We need a cover for the open underside of a quadcopter's front left arm; it is also what the aircraft's front left corner stands on. Datum: rotor axis and the arm's underside, x outward, z up.

- Arm opening: 9.4 mm wide, running inboard from a round pod of 8.05 mm inside radius. From about x −66 its walls slant toward the knuckle, the one on the −y side by 36° and the other by 31°. Stay clear of the hinge knuckle, 5.4 mm radius at (−76, 5.5).
- Screw pilots for 1.2 mm screws: (−30, 0) and (−44.5, 0), their bosses ending at z 2.4, and (−1, ±9.35), reached through 4.4 mm wide notches in the pod wall up to z 4.3.
- Motor: 7 mm can at z 4.9, from x −9.1 to −25.1, in the arm's cradles at x −9.9 and −24.4. It must not rattle, and it needs air.
- The ground is at z −33.5. A hard landing puts 3.4 N on the foot, from any side.
- Inboard of x −25 a rotor passes 3 mm below.

Yearly need: 100,000.

Cover and leg are one ABS moulding, which saves a joint where the landing load enters. The plate is about 1 mm thick, flush with the arm, and clears its walls by 0.12 mm. Around the leg the floor is 2 mm.

The leg tapers from 6.2 × 8.2 mm to 3.3 × 6.1 mm just above the foot. It is hollow down to z −32, where the core is 1.4 × 4.1 mm, with walls of about 1 mm and a foot of 1.5 mm, so that it cools evenly and doesn't sink. A core that stopped at z −27 would leave the last 6.5 mm solid and up to 3.8 mm thick, and they would sink or hide a void. A sideways 3.4 N at 33.5 mm gives 114 N·mm at the root. The hollow section there has about 40 mm³, so the stress is near 3 MPa.

The floor works much harder. A push along the arm twists it where it joins the two ears: 57 N·mm on each neck of 4.2 × 2 mm, or about 14 MPa in shear. ABS yields at about 25 MPa. A floor of 1.45 mm would see about 24 MPa, with nothing left in hand. The leg's hollow opens through the floor, so that its core can draw out upward.

Two saddles stand under the arm's cradles. Each has a small ridge that overlaps the can by 0.2 mm and crushes as the screws pull up, which holds the motor tight. Two ears fill the pod's notches and take the outer screws. Four slots under the motor let air in.

The part in build123d (millimetres):

```python
"""Front left undercover. It is drawn as its front right twin, with the hinge at y -5.5, and mirrored at the end."""

import functools
import math
from build123d import *

FRONT_BASE = 33.5
HINGE = (-76, -5.5)                     # along and across the arm, from its rotor
RIB = 1
DRAFT = math.tan(math.radians(0.7))
ARM_CLEAR = 1.35
ARM_SINK = 2.5
ARM_HALF = 5.7
ARM_WALL = 1
ROOT_END = -66.4
REAR_ROOT_Z = 4.2
RAMP, RAMP_SKEW = (-48, -60), -0.9
POD_R = 9.05
LUG = (-1, 9.35)
EAR_D = 4.2
EAR_H = 4.3
BEAM_SCREWS, UNDER_T, LEG_PAD_T = [(-30, 0), (-44.5, 0)], 1, 2      # a landing twists the leg's pad at its ears
ARM_SCREWS = [LUG, (LUG[0], -LUG[1]), *BEAM_SCREWS]
KNUCKLE_R = 5.4
LEG = [(0.1, 3.3, 6.2, 8.2), (-FRONT_BASE + 0.6, 4.4, 3.3, 6.1), (-FRONT_BASE, 4.4, 2.5, 5.3)]      # z, x, thickness, width
MOTOR_D = 7
MOTOR_L = 16
MOTOR_X = -9.1
MOTOR_Z = 4.9
CRADLES = (-9.9, -24.4)
CRUSH = 0.2
ON_FLOOR = (Align.CENTER, Align.CENTER, Align.MIN)


def oblong(x0, x1, y0, y1, r=0):
    return [(x0, y0, r), (x1, y0, r), (x1, y1, r), (x0, y1, r)]


def polar(r, angle, centre=(0, 0)):
    return centre[0] + r * math.cos(math.radians(angle)), centre[1] + r * math.sin(math.radians(angle))


def outline_edges(points, z=0, inset=0):
    """Lines and arcs at height z through (x, y, corner radius) points, moved inward by inset."""
    spots = [Vector(p[0], p[1], z) for p in points]
    turn = math.copysign(1, sum(a.cross(b).Z for a, b in zip(spots, spots[1:] + spots[:1])))
    corners = []
    for k, spot in enumerate(spots):
        a, b = (spot - spots[k - 1]).normalized(), (spots[(k + 1) % len(spots)] - spot).normalized()
        inward = Vector(0, 0, turn).cross(a + b) / (1 + a.dot(b))
        spot, r = spot + inward * inset, sum(points[k][2:])
        if not r:
            corners.append([spot])
            continue
        convex, half = math.copysign(1, a.cross(b).Z * turn), math.acos(a.dot(b)) / 2
        r = max(r - convex * inset, 0.2)
        corners.append([spot - a * r * math.tan(half), spot + (b - a).normalized() * r * (1 / math.cos(half) - 1), spot + b * r * math.tan(half)])
    edges = []
    for corner, following in zip(corners, corners[1:] + corners[:1]):
        edges += [Edge.make_three_point_arc(*corner)] if len(corner) > 1 else []
        edges.append(Edge.make_line(corner[-1], following[0]))
    return edges


def plan(points, z=0, inset=0):
    """A sketch at height z, facing up."""
    face = Face(Wire(outline_edges(points, z, inset)))
    return face if face.normal_at().Z > 0 else -face


def stack(*levels):
    """A ruled loft through (points, z, inset) levels; flat and conical sides stay planes and cones."""
    def side(a, b):
        corners = [a @ 0, a @ 1, b @ 1, b @ 0]
        if a.geom_type == GeomType.LINE and abs((a % 0).cross(b @ 0 - a @ 0).normalized().dot(b @ 1 - a @ 0)) < 1e-8:
            return Face(Wire.make_polygon(corners))
        if a.geom_type == GeomType.CIRCLE and math.dist(tuple(a.arc_center)[:2], tuple(b.arc_center)[:2]) + (a % 0 - b % 0).length < 1e-8:
            way = (0, 0, (a % 0).cross(a % 0.5).Z)
            return Face.revolve(Edge.make_line(a @ 0, b @ 0), math.degrees(a.length / a.radius), Axis(a.arc_center, way))
        return Face.make_surface_from_curves(a, b)
    rings = [outline_edges(*level) for level in levels]
    sides = [side(a, b) for low, high in zip(rings, rings[1:]) for a, b in zip(low, high)]
    return Solid(Shell([Face(Wire(rings[0])), *sides, Face(Wire(rings[-1]))])).fix()


def drafted(points, root, tip, inset=0, draft=DRAFT):
    """An extrusion that narrows from its root to its tip."""
    return stack((points, root, inset), (points, tip, inset + abs(tip - root) * draft))


def peg(x, y, d, root, tip, draft=DRAFT):
    """A boss, or a core pin, that narrows from d at its root."""
    plane, h = Plane((x, y, root), x_dir=(1, 0, 0), z_dir=(0, 0, tip - root)), abs(tip - root)
    return Solid.make_cone(d / 2, d / 2 - h * draft, h, plane) if draft else Solid.make_cylinder(d / 2, h, plane)


def pin(x, y, d, z0, z1):
    return peg(x, y, d, z0, z1, 0)


def rod(start, way, d, length):
    return Solid.make_cylinder(d / 2, length, Plane(start, z_dir=way))


def across(profile, x0=-60, x1=60):
    """A (y, z) profile drawn out along x."""
    return Solid.extrude(Face(Wire.make_polygon([(x0, y, z) for y, z in profile])), (x1 - x0, 0, 0))


def arm_plan():
    return [(-4, -ARM_HALF), (-4, ARM_HALF), (ROOT_END, ARM_HALF), polar(5, 78, HINGE), (HINGE[0] - 2, HINGE[1]), polar(5.1, -62, HINGE), (ROOT_END, -ARM_HALF)]


def arm_bed(rear, lift=0):
    """All that lies below the arm's underside, lifted by so much."""
    line = [(90, 0), (RAMP[0], 0), (RAMP[1], REAR_ROOT_Z), (-190, REAR_ROOT_Z)] if rear else [(90, 0), (-190, 0)]
    profile = [(x - 50 * RAMP_SKEW, -50, z + lift) for x, z in [*line, (-190, -70), (90, -70)]]
    return Solid.extrude(Face(Wire.make_polygon(profile)), (100 * RAMP_SKEW, 100, 0))


def saddle(x, root, tip, inset=0, grip=0):
    """A rib across the arm with a half-round seat for the motor's can."""
    half = ARM_HALF - ARM_WALL + 0.3 - inset
    return drafted(oblong(x - RIB / 2 - 0.05, x + RIB / 2 + 0.05, -half, half), root, tip).cut(rod((x - 2, 0, MOTOR_Z), (1, 0, 0), MOTOR_D - grip, 4))


def undercover_sinks():
    return [peg(x, y, ARM_SINK + 0.05, -1, 1.2) for x, y in ARM_SCREWS]


@functools.cache
def make_undercover(rear):
    """Closes the arm from below and shuts the motor in its saddles; the front ones carry the legs."""
    inset, floor = ARM_WALL + 0.12 + (0.08 if rear else 0), UNDER_T + 0.04 if rear else LEG_PAD_T
    with BuildPart() as cover:
        extrude(plan(arm_plan(), 0, inset), amount=6)
        Cylinder(POD_R - ARM_WALL - 0.12, 6, align=ON_FLOOR)
        add(pin(*HINGE, 2 * KNUCKLE_R, -1, 7), mode=Mode.SUBTRACT)
        add(arm_bed(rear, UNDER_T + 0.04), mode=Mode.INTERSECT)
        if not rear:        # the floor is thicker over the leg
            add(pin(0, 0, 2 * (POD_R - ARM_WALL - 0.12), 0, floor))
        for s in (1, -1):
            ear = drafted([(LUG[0] - EAR_D / 2, s * 6.9), (LUG[0] + EAR_D / 2, s * 6.9),
                           *((LUG[0] + k * EAR_D / 2, s * (LUG[1] + EAR_D / 2), EAR_D / 2 - 0.1) for k in (1, -1))], 0, EAR_H)
            add(ear.cut(peg(0, 0, 2 * (POD_R - ARM_WALL), EAR_H + 0.5, floor)))
        # saddles, each with a crush rib that presses the motor up into the arm's
        crest = MOTOR_Z - MOTOR_D / 2 + CRUSH
        for x in CRADLES:
            add([saddle(x, 0.5, MOTOR_Z - 1.3, 0.55), across([(-0.5, crest - 0.5), (0.5, crest - 0.5), (0, crest)], x - 0.4, x + 0.4)])
        add([peg(*at, ARM_SINK + 2, 0.5, 2.4) for at in BEAM_SCREWS])
        add(arm_bed(rear), mode=Mode.SUBTRACT)
        if not rear:
            section = lambda x, t, w: oblong(x - t / 2, x + t / 2, -w / 2, w / 2, 1.1)
            add(stack(*((section(*row[1:]), row[0]) for row in LEG)))
            # the hollow opens through the floor, and ends close above the foot so that it doesn't sink
            add(stack((section(*LEG[0][1:]), LEG_PAD_T + 0.05, 1), (section(4.37, 3.4, 6.1), -32, 1)), mode=Mode.SUBTRACT)
        add(undercover_sinks(), mode=Mode.SUBTRACT)
        add([pin(x, y, ARM_CLEAR, 0, 5) for x, y in ARM_SCREWS], mode=Mode.SUBTRACT)
        # motor vents
        with BuildSketch():
            with Locations((MOTOR_X - MOTOR_L / 2, 0)), GridLocations(2.7, 0, 4, 1):
                SlotOverall(5, 1.2, rotation=90)
        extrude(amount=2, both=True, mode=Mode.SUBTRACT)
    return cover.part


rear = False

with BuildPart() as cover:
    mirror(make_undercover(rear), about=Plane.XZ)

result = cover.part
```
